Design the insulating housing for one current way of a test terminal block. Ways stand side by side at 8 mm pitch on a rail 35 mm over its 1 mm lips.

Datum: rail centre, top of lips; y toward the meter, z up. Two copper bars, 6.8 x 2 mm, slope at 35°. Sockets 6.5 mm across rise square to them from (-23.7, 18.0) and (23.7, 16.5). Wires up to 10 mm² enter about 16 mm further out, nearly parallel. A blade with a 3.5 mm hole turns about (4, 4.5), from 15° toward the meter to 20° away. A link 3.3 mm thick, shared with the next way, plugs in from above at y = -10.3; the blade drags it sideways. The blade's lever has a 4.8 mm wide stem that runs in a track; a lock-out snaps into the track in front of the closed lever or behind the opened one. Jumpers 3.6 mm thick can plug in parallel to the sockets, 8.1 mm further in. A marking strip 11 mm wide snaps in at (-18.6, 42.6).

Loads: 82 N on the lever's stops, 34 mm from the pivot; 90 N wire pull. 500 V, pollution degree 3, V-0. Each way must come off alone by screwdriver. 200,000 a year.

The metal fills most of the 8 mm, so the housing is a cell open on one side. Its 0.8 mm back wall closes the neighbour, and the wire entry is 6.8 mm wide between 0.6 mm walls.

PA6 V0 is injection moulded along the rail axis, which forms all inner pockets and the 3.2 mm pivot post. The upward openings draw at 45° to either side, so two slides make them.

A fixed hook reaches 1.6 mm behind one rail lip and a catch 1.2 mm behind the other. The catch hangs on two leaves. Each is 0.8 mm thick and free over about 9.2 mm, and strains 3 × 0.8 × 1.2 / 9.2² = 3.4% when drawn back, enough for occasional release only.

The link snaps behind a 1 mm wall, freed by a slit so that it can spring. A 2 mm buttress closes the slit at the open side and keeps the blade's drag from tipping the link.

The model, in build123d:

```python
"""Current housing."""

from math import radians, tan
from build123d import *

DRAFT = 0.6
FRONT, REAR = -1, 1  # transformer side, meter side
SIDES = (FRONT, REAR)
UP = (Align.CENTER, Align.CENTER, Align.MIN)
RECESS, LIP_SLOT, HOOK_Y, CATCH_Y = 17.7, 1.2, 15.9, 16.3
PITCH = 8
BACK, BACK_WALL, END_Y = -4.2, 0.8, 49.8
OPEN, FLOOR, MIDDLE = BACK + PITCH, BACK + BACK_WALL, BACK + PITCH / 2
DROP = 1.5  # the meter side lies lower
KNEE_Y, KNEE_Z, SOCKET_TILT = 28, 15, 35
SOCKET_AT, JUMPER_AT, PEAK_AT = -5.3, -13.4, {FRONT: -19.95, REAR: -18.95}  # outward from the bar's knee
DRAW = 45  # the openings of the two ends draw square to each other
FUNNEL = [(18, 11.55, 6.8, 7.8, 3), (13.5, 11.15, 6.8, 7, 3), (6.5, 10.55, 6.65, 5.8, 2.85)]  # walls of 0.6
TOOL_W, TOOL_THROAT, TOOL_FULCRUM, TOOL_FLOOR, ENTRY_WALL = 5.7, (4.9, 14.3), (6.95, 8.6), 13.4, 0.7
LEDGE, SHOULDER, FENCE, ENTRY_TOP = 6, 14.2, 21.5, 17.3  # heights along the socket
SHROUD_D = 8.1  # room for a shrouded plug to IEC 61010-031
JUMPER_SLOT = 4
JUMPER_SEAT = 12
PIVOT_Y, PIVOT_Z, PIVOT_D, ARCH_R, CEILING = 4, 4.5, 3.2, 41.5, 35.3
LEAN, SWING, TRACK_W, MOUTH_W, TRACK_TOP = 15, 35, 5, 6, 48
ARCH_ENDS, SILL_FOOT, RECESS_DEPTH = (17, -29), 33.6, 0.8
STRIP_Y = -18.6
STRIP_Z = 42.6
STRIP_W = 11
LIP_Z = 43.7
PEGS = [(-46.8, 12), (46.8, 10.5), (-23.6, 3.2), (-14.5, 34.8)]
PEG_D = 2
BAR_T = 2
BAR_R = 1.6
RISER = 8.6
PEAK_BEND = 108
TONGUE_W = 3.2
LOW_Z, LOW_TIP, CONTACT_R = 12.5, 9.5, 29
WALL_AT, WALL_LEAN, TROUGH_Z, LIP_FACE, LIP_TOP = 0.3, 10, -7, 13.5, 3.5
LOOP_R = 2.9
LOOP_H = 8.9
POST, POST_R, LEG_STOP = (3, 9.8), 1.4, (7.4, -1)
TUBE_L = 20.3
SLEEVE_D = 6.5
SLEEVE_L = 21
OVERHANG = 2
FLANGE_L, FLANGE_T = 8.1, 1.2
FINGERS = (-4.5, 6.8)
TANG = (1.5, 5.6)
TANG_TOP = 37.5
STEM_W = 4.8
STEM_TOP = 41.8
STEM_FRONT, BEAK_R, BEAK_H, LOCK_LEAN = 0.3, 33.9, 1.4, 10
NUB = (8.65, 36.2)
NUB_SKEW = 0.15
NUB_FLANK = 0.92
DETENT_W = 2.1
LATCH_Y = 3.8
LATCH_Z = 42.1
LOCK_SHIFT = 14
SHORT_Y = -10.3
SHORT_T = 3.4
SHORT_SEAT = 39.4
SHORT_TOP = 44
SHORT_WELL = 37.2
BEAD = [(0, 43.3), (-0.5, 42.9), (0, 42.1)]
BUTTRESS_W = 2


def end_frame(side, tilt=SOCKET_TILT):
    """At a bar's knee: y runs outward along the bar, z leans outward."""
    return Pos(0, side * KNEE_Y, KNEE_Z - DROP * (side == REAR)) * Rot(0, 0, 90 - 90 * side) * Rot(-tilt, 0, 0)


def on(frame, *points):
    """Points of a leaning frame as (y, z) of the side view."""
    return [tuple((frame * Pos(0, *p)).position)[1:] for p in points]


def way(frame):
    """A frame's z as a direction."""
    return list(Plane(frame).z_dir)


def at_end(side, *points):
    return [(side * y, z - DROP * (side == REAR)) for y, z in points]


def both_ways(*points):
    """A symmetric outline from its right half."""
    return [*points, *[(-a, b) for a, b in reversed(points)]]


PIVOT = Pos(0, PIVOT_Y, PIVOT_Z)
CLOSED, OPENED = PIVOT * Rot(-LEAN, 0, 0), PIVOT * Rot(SWING - LEAN, 0, 0)
WALL = Pos(0, WALL_AT, 0) * Rot(WALL_LEAN, 0, 0)  # the trough's inner wall, on which the springs' heels lie
LOOP = WALL * Pos(0, BAR_T / 2 + LOOP_R, LOOP_H)
HOOK = [(RECESS, 0), (RECESS, -LIP_SLOT), (HOOK_Y, -LIP_SLOT), (HOOK_Y, -2), (17, -3.2), (19.5, -3.2)]
CATCH = [(18.6, -4.5), (CATCH_Y, -2), (CATCH_Y, -LIP_SLOT)]
BELLY = [(33.6, -DROP), (36.6, -DROP), (38.7, -0.2)]  # under the meter-side clamp
BEAK = [(STEM_FRONT, BEAK_R), (STEM_FRONT - BEAK_H * tan(radians(LEAN + LOCK_LEAN)), BEAK_R + BEAK_H), (2, STEM_TOP)]
SILL = Pos(0, *on(OPENED, BEAK[0])[0]) * Rot(LOCK_LEAN, 0, 0)  # the track's front end, under the lever's stop
LOCKED_OPEN = PIVOT * Rot(-LOCK_SHIFT, 0, 0) * PIVOT.inverse()  # a lock-out's second seat, behind the opened lever
BUTT = CLOSED.inverse() * LOCKED_OPEN * CLOSED * OPENED.inverse() * SILL  # the lever's rear stop, where that lock-out's keel begins


def flat(*outlines):
    with BuildSketch() as sketch:
        for points in outlines:
            Polygon(*points, align=None)
    return sketch.sketch


def band(path, radius, width):
    """Side view of a strip bent along a path; radius at its middle."""
    with BuildSketch() as sketch:
        with BuildLine():
            FilletPolyline(*path, radius=radius)
        trace(line_width=width)
    return sketch.sketch


def prism(view, start, end):
    """A side view drawn along x, narrowing with draft from start to end."""
    solids = []
    for face in view.faces():
        with BuildPart() as solid:
            with BuildSketch(Plane.YZ.offset(start)):
                add(face)
            extrude(amount=end - start)
            walls = [f for f in solid.faces() if abs(f.normal_at().X) < 0.5]
            draft(walls, Plane((start, 0, 0), z_dir=(end - start, 0, 0)), DRAFT)
        solids += solid.solids()
    return Part(solids)


def shoulder(side, jumper_slot):
    """One end of a slice, from its nose up past socket and jumper slot."""
    outer, inner = SOCKET_AT + SHROUD_D / 2 + 0.05, SOCKET_AT - SHROUD_D / 2 + 0.65
    near, far = JUMPER_AT + JUMPER_SLOT / 2, JUMPER_AT - JUMPER_SLOT / 2
    nose = at_end(side, (47.6, 6.7), (49.5, 8.6), (END_Y, 11), (48.8, 11.5), (48.8, 14.5), (END_Y, 15), (49.3, 19.7), (43, 24.5))
    notch = [(outer + 0.6, SHOULDER), (outer, SHOULDER - 3.2), (outer, LEDGE), (inner, LEDGE), (inner, FENCE)]
    slot = [(near, FENCE), (near, JUMPER_SEAT), (far, JUMPER_SEAT), (far, 19)] if jumper_slot else [(far, FENCE)]
    return nose + on(end_frame(side), *notch, *slot)


def slice_view(foot, crown, jumper_slot):
    with BuildSketch() as view:
        with BuildLine():
            start, end = (on(PIVOT * Rot(angle, 0, 0), (0, ARCH_R))[0] for angle in ARCH_ENDS)
            Polyline(end, *shoulder(REAR, jumper_slot)[::-1], *foot, (-36.6, 0), *shoulder(FRONT, jumper_slot), *crown, start)
            RadiusArc(start, end, ARCH_R)
        make_face()
    return view.sketch


def marker_seat(groove):
    """Dovetail for the marking strip, over a groove for clip-in markers."""
    half = [(STRIP_W / 2 - 0.45, LIP_Z), (STRIP_W / 2 + 0.1, STRIP_Z)]
    if groove:
        half += [(3.6, STRIP_Z), (3.6, 41), (1.5, 41), (1.5, 38.3), (0.7, 37.5)]
    return [(-25.3, LIP_Z), *[(STRIP_Y - y, z) for y, z in both_ways(*half)]]


def recesses():
    """In the closed face."""
    with BuildSketch() as view:
        add(flat([(9, 40.5), (12.5, 42), (12.5, 43.8), (9, 44.4)], [(2.5, 37.5), (7.5, 37.5), (7.5, 40.5), (2.5, 40.5)],
                 [(-5.9, 37.3), (0, 37.3), (0, 39.3), (-3.9, 39.3)], [(-18.8, 31), (-12.6, 31), (-11.4, 28.2), (-16.8, 28.2)]))
        for side in SIDES:
            add(flat(at_end(side, (43.8, 11), (45.2, 10.4), (45.2, 12.4)), at_end(side, (46.5, 8.3), (48.1, 9.2), (47.1, 10.3))))
            add(flat(on(end_frame(side), (-10.6, 13), (-9.5, 13), (-9.5, 17), (-10.6, 17))))
        add(flat([(-41.6, 4), (-45.6, 6.4), (-43.9, 7.1)]))
    return view.sketch


def housing_blank(shorting):
    foot = [(47.6, -4), (48.7, -4), (48.9, -2), (END_Y, -2), (END_Y, -5.3), (19.6, -5.3), *CATCH, (17.1, -LIP_SLOT),
            (18.3, -1.6), (19.6, -1.6), (20, -1.1), (20, 8), (18.9, 8), (18.9, -0.7), (RECESS, -0.7), (RECESS, 0),
            *[(-y, z) for y, z in HOOK], (-22.5, 0)]  # the catch hangs on two leaves under a fixed shoulder
    between_leaves = [(20.8, -2), (20.8, 8), (23.8, 8), (24.4, 5), *BELLY, (42.7, 5.5), (46.8, 5.5), (46.8, -4), (28, -2)]
    near, far, slit = SHORT_Y - SHORT_T / 2, SHORT_Y + SHORT_T / 2, STRIP_Y + STRIP_W / 2 + 0.1
    slot = [(near, LIP_Z), *on(Pos(0, near), *BEAD), (near, SHORT_SEAT), (far, SHORT_SEAT), (far, SHORT_TOP)] if shorting else []
    with BuildSketch() as view:
        add(slice_view(foot, marker_seat(True) + slot, True))
        add(flat(between_leaves), mode=Mode.SUBTRACT)
        if shorting:  # a slit lets the slot's wall spring over the jumper's bead
            with Locations((slit, STRIP_Z)):
                Rectangle(1, STRIP_Z - SHORT_SEAT, align=Align.MAX, mode=Mode.SUBTRACT)
    with BuildPart() as blank:
        add(prism(view.sketch, OPEN, BACK))
        if shorting:  # a buttress closes the slit at the open side, so that the blades' drag cannot tip the jumper
            buttress = [(near, SHORT_WELL), (near, LIP_Z), (slit, LIP_Z), (slit, STRIP_Z), (slit - 1.5, STRIP_Z), (slit - 1.5, SHORT_WELL)]
            add(prism(flat(buttress), OPEN, OPEN - BUTTRESS_W))
        with BuildSketch(Plane.YZ.offset(BACK)):
            add(recesses())
        extrude(amount=RECESS_DEPTH, mode=Mode.SUBTRACT)
    return blank.part


def clamp_pocket(side):
    """Room for springs, wire and screwdriver, round a post whose foot stops the legs at full opening."""
    frame, room = end_frame(side), LOOP_R + 0.15
    back, lip = on(LOOP, (0, 0))[0][0] - room, LIP_FACE - 0.1
    with BuildSketch() as pocket:
        add(flat(on(frame, (back, 0), (back, 10.8), (1.3, 12.5), (TOOL_THROAT[0], 12.5), (TOOL_THROAT[0], TOOL_FLOOR + 0.2),
                    (6.6, TOOL_FLOOR + 0.2), TOOL_FULCRUM, (8.1, 7.2), (9.3, 7.2), (10.6, 13.7), (15, 13.7), (15, 7.5), (lip, 4.8),
                    (lip, LIP_TOP), (lip + 1, LIP_TOP), (lip + 1, -5), (lip - 1, TROUGH_Z), (3, TROUGH_Z), (1.2, -5))))
        with Locations(on(frame, POST)):
            Circle(POST_R, mode=Mode.SUBTRACT)
        add(flat(on(frame, (1.7, POST[1]), (4.3, POST[1]), LEG_STOP, (LEG_STOP[0], -2), (3.1, -2))), mode=Mode.SUBTRACT)
        add(flat(on(frame, (3.4, 5), (4.5, 5), (6.3, -0.9), (4.1, -0.9))))
    return pocket.sketch


def housing_pockets(shorting):
    """All that is hollowed from the open side."""
    socket, flange, prong = SLEEVE_D / 2 + 0.08, FLANGE_L / 2 + 0.15, 1.2
    over_flange = BAR_T / 2 + TUBE_L + OVERHANG - SLEEVE_L + FLANGE_T + 0.25
    over_tang, cam_edge = TANG_TOP + 0.5, NUB[0] - NUB_FLANK + NUB_SKEW / 2
    tang_room = [*on(CLOSED, (TANG[0] - 0.4, over_tang)), (8.6, CEILING)]
    with BuildSketch() as view:
        for side in SIDES:
            frame = end_frame(side)
            path = on(frame, (LIP_FACE + BAR_T / 2, LIP_TOP + 0.2)) + bar_path(side)[1:]
            add([band(path, BAR_R + BAR_T / 2, BAR_T + 0.2), clamp_pocket(side)])
            add(flat(on(frame * Pos(0, SOCKET_AT), *both_ways((2.3, -2.2), (2.3, 0), (flange, 0), (flange, over_flange),
                                                              (socket, over_flange), (socket, LEDGE + 0.5))),
                     on(frame * Pos(0, JUMPER_AT), *both_ways((prong, -4), (prong, JUMPER_SEAT + 0.5))),
                     on(frame, (-11.4, 4.6), (-10.2, 4.6), (-10.2, 11), (-11.4, 11))))
        add(flat([(2, 1.2), (6, 1.2), (7.5, 3), (10.5, 11.5), *on(end_frame(REAR), (PEAK_AT[REAR] + 0.7, 0.3), (PEAK_AT[REAR], RISER - 2)),
                  *on(CLOSED * Pos(0, 0.07), (FINGERS[1] + 0.5, 26.5), *butt(), (NUB[0] + 1.5, NUB[1] - 0.8), (NUB[0] + 1.5, over_tang)),
                  *tang_room, (-4, CEILING), (-5.5, SILL_FOOT), (-11.6, SILL_FOOT), (-11.6, 31),
                  *on(OPENED, (-5.4, 27), (-6.5, 23), (-7.6, 22.5)), (-6.5, LOW_Z + 1), (-2.3, 11.5), (0.5, 3)]))  # blade chamber
        add(flat(  # cells between the ribs
            [(14.8, 9.1), (18.8, 15.7), (23, 12.8), (23.8, 9.1)], [(10.7, 5.3), (9.7, 5.8), (11.6, 11.2), (13.2, 17.4), (16.8, 15)],
            [(17.3, 7.5), (17.3, 1.2), (9.7, 1.2), (13.6, 7.5)], [(-12.2, 1.2), (-6.9, 9.4), (-0.3, 1.2)],
            [(-6, 10.3), (-3.1, 10.3), (-1.4, 4.5)], [(-13.4, 18), (-11.4, 18.9), (-8.5, 9.8), (-13.4, 2)],
            [(-12.7, 31.4), (-11.1, 28), (-10.9, 26.6), (-13.2, 27), (-16.1, 26.4), (-19.7, 31.4)],
            [(-23.6, 39.8), (-21.1, 39.8), (-21.1, 36.3), (-16.8, 36.3), (-16.8, 32.6), (-20, 32.6), (-23.6, 38.2)],
            [(-20.4, 9.6), (-20.4, 16), (-17.5, 19.7), (-14.6, 16.5), (-14.6, 9.6)],
            [(-20.4, 1.2), (-20.4, 8.4), (-14.6, 8.4), (-14.6, 1.2)],
            [(-21.6, 5.4), (-24.6, 5.4), (-23.7, 9), (-24.8, 13), (-21.6, 15.2)], [(-30.6, 1.2), (-25.8, 4.4), (-25.8, 1.2)]))
        if not shorting:
            add(flat([(-12.4, 34.8), (-9.7, 34.8), (-10, 42.6), (-11.7, 42.6), (-12.4, 41)]))
        with Locations((PIVOT_Y, PIVOT_Z)):
            Circle(PIVOT_D / 2, mode=Mode.SUBTRACT)
    with BuildPart() as pockets:
        add(prism(view.sketch, OPEN, FLOOR))
        with BuildSketch(Plane.YZ.offset(FLOOR)):  # the pivot's shoulder, and a pad behind the one recess that lies over a cell
            with Locations((PIVOT_Y, PIVOT_Z)):
                Circle(4.3)
            add(view.faces().sort_by_distance((-15, 29.5))[0])
            add(flat(on(CLOSED, (cam_edge, NUB[1] - 1.5), (cam_edge, over_tang)) + tang_room))  # the closed lever's nub drops behind this cam
        extrude(amount=RECESS_DEPTH, mode=Mode.SUBTRACT)
        with BuildSketch(Plane.YZ.offset(OPEN)), Locations(PEGS):
            Circle(PEG_D / 2)
        extrude(amount=FLOOR - OPEN)
    return pockets.part


def butt():
    """The lever's rear stop face, from the stem's foot up."""
    corner = on(BUTT, (0, 0))[0]
    return [*on(BUTT, (0, -2.3)), corner, (corner[0], corner[1] + 0.6)]


def latch_windows():
    """For the lock-out's barb, one at each of its seats."""
    with BuildPart() as windows:
        with Locations(Pos(), LOCKED_OPEN), Locations(((OPEN + STEM_W / 2) / 2, LATCH_Y, LATCH_Z)):
            Box(OPEN - STEM_W / 2, 2.4, 2.4)
    return windows.part


def opening(side, width, *points):
    """A slot in the middle of a slice; it widens from its first point along the draw of that side."""
    with BuildPart() as slot:
        with BuildSketch(Plane.YZ):
            Polygon(*points, align=None)
        extrude(amount=width / 2, both=True)
        draft(slot.faces().filter_by(Plane.YZ), Plane((0, *points[0]), z_dir=way(end_frame(side, DRAW))), -DRAFT)
    return slot.part


def funnel(side, wall=0):
    """The wire entry; with a wall, the outside of its collar."""
    with BuildPart() as entry:
        for height, middle, width, length, corner in FUNNEL:
            reach = (16 - height) / 4.5 if wall else 0  # the collar spreads downward, for its draft
            with BuildSketch(Plane(Pos(MIDDLE, 0, 0) * end_frame(side) * Pos(0, middle, height))):
                RectangleRounded(width + 2 * wall + reach / 4, length + 2 * (wall + reach), corner + wall)
        loft(ruled=True)
    return entry.part


def detent_notch():
    """A groove along the draw in the track's closed wall; the opened lever's nub lies against its edge."""
    with BuildPart() as notch:  # it runs out at the arch
        with BuildSketch(Plane(Pos(0, *on(OPENED, NUB)[0]) * Rot(-DRAW, 0, 0) * Pos(FLOOR + 0.05, NUB_FLANK, -1.3))):
            Rectangle(2, DETENT_W + 0.4, align=(Align.MIN, Align.MAX))
        extrude(amount=10, taper=-DRAFT)
    return notch.part


def housing_openings(side, shorting):
    """All that opens upward and is drawn toward one side."""
    frame, fence = end_frame(side), JUMPER_AT + JUMPER_SLOT / 2
    with BuildPart() as openings:
        add(opening(side, TOOL_W, *on(frame, (TOOL_THROAT[0], TOOL_FLOOR), (7, TOOL_FLOOR), (7.8, ENTRY_TOP), (0.5, ENTRY_TOP), TOOL_THROAT)))
        add(funnel(side, ENTRY_WALL), mode=Mode.SUBTRACT)
        add(funnel(side))
        with Locations(frame * Pos(0, SOCKET_AT, LEDGE)):  # scallops round a plug's shroud
            Cylinder(SHROUD_D / 2, FENCE, align=UP)
        with Locations(frame * Pos(0, SOCKET_AT + 0.3, 12.8) * Rot(-20, 0, 0)):
            Cylinder(SHROUD_D / 2, 4, align=UP)
        keyway = opening(side, 1.2, *on(frame, (fence - 0.2, FENCE - 2.5), (fence + 1, FENCE + 0.5), (fence - 0.2, FENCE + 0.5)))
        with Locations((MIDDLE, 0, 0)), GridLocations(5.2, 0, 2, 1):  # jumper's keyways
            add(keyway)
        if side == FRONT:  # recesses, on both sides of a rib, in which a screwdriver lifts a jumper
            recess = opening(side, 2.9, (-24.9, 37.5), (-24.9, 45), (-27, 45), (-27, 37.5))
            with Locations((MIDDLE, 0, 0)), GridLocations(5.3, 0, 2, 1):
                add(recess)
        else:  # the lever's track
            add(opening(side, TRACK_W, *on(SILL, (0, -3.2), (0, 0), (-1.2, 0.9), (-0.1, 11.7)),
                        *to_top(*on(CLOSED, butt()[-1])[0]), *on(CLOSED, butt()[0])))
            add(detent_notch())
        if side == REAR and shorting:  # a well for the shorting jumper's foot and ribs, and the way down for its tongue
            for width, thick, low, far in ((MOUTH_W, SHORT_T, SHORT_WELL, -6.8), (TONGUE_W + 0.3, BAR_T + 0.3, SILL_FOOT - 0.2, -5)):
                add(opening(side, width, (SHORT_Y - thick / 2, low), (SHORT_Y - thick / 2, TRACK_TOP), *to_top(far, low)))
    return openings.part


def to_top(y, z):
    """A rear wall along the draw, from above the arch down to a point."""
    return [(y + (TRACK_TOP - z) * tan(radians(DRAW + DRAFT)), TRACK_TOP), (y, z)]


def bar_path(side):
    """Middle line of a bar, from the clamp to the tip of its tongue."""
    lip, corner = LIP_FACE + BAR_T / 2, WALL_AT - TROUGH_Z * tan(radians(WALL_LEAN))
    path = on(end_frame(side), (lip, LIP_TOP), (lip, TROUGH_Z), (corner, TROUGH_Z), (WALL_AT, 0), (PEAK_AT[side], 0))
    if side == REAR:
        return path + on(end_frame(side), (PEAK_AT[side], RISER)) + on(CLOSED, (FINGERS[0], CONTACT_R))
    y, z = path[-1]
    return path + [(y + (z - LOW_Z) / tan(radians(PEAK_BEND - SOCKET_TILT)), LOW_Z), (LOW_TIP, LOW_Z)]


shorting = True

with BuildPart() as housing:
    add(housing_blank(shorting))
    add([housing_pockets(shorting), latch_windows()], mode=Mode.SUBTRACT)
    for side in SIDES:
        add(housing_openings(side, shorting), mode=Mode.SUBTRACT)

result = housing.part
```
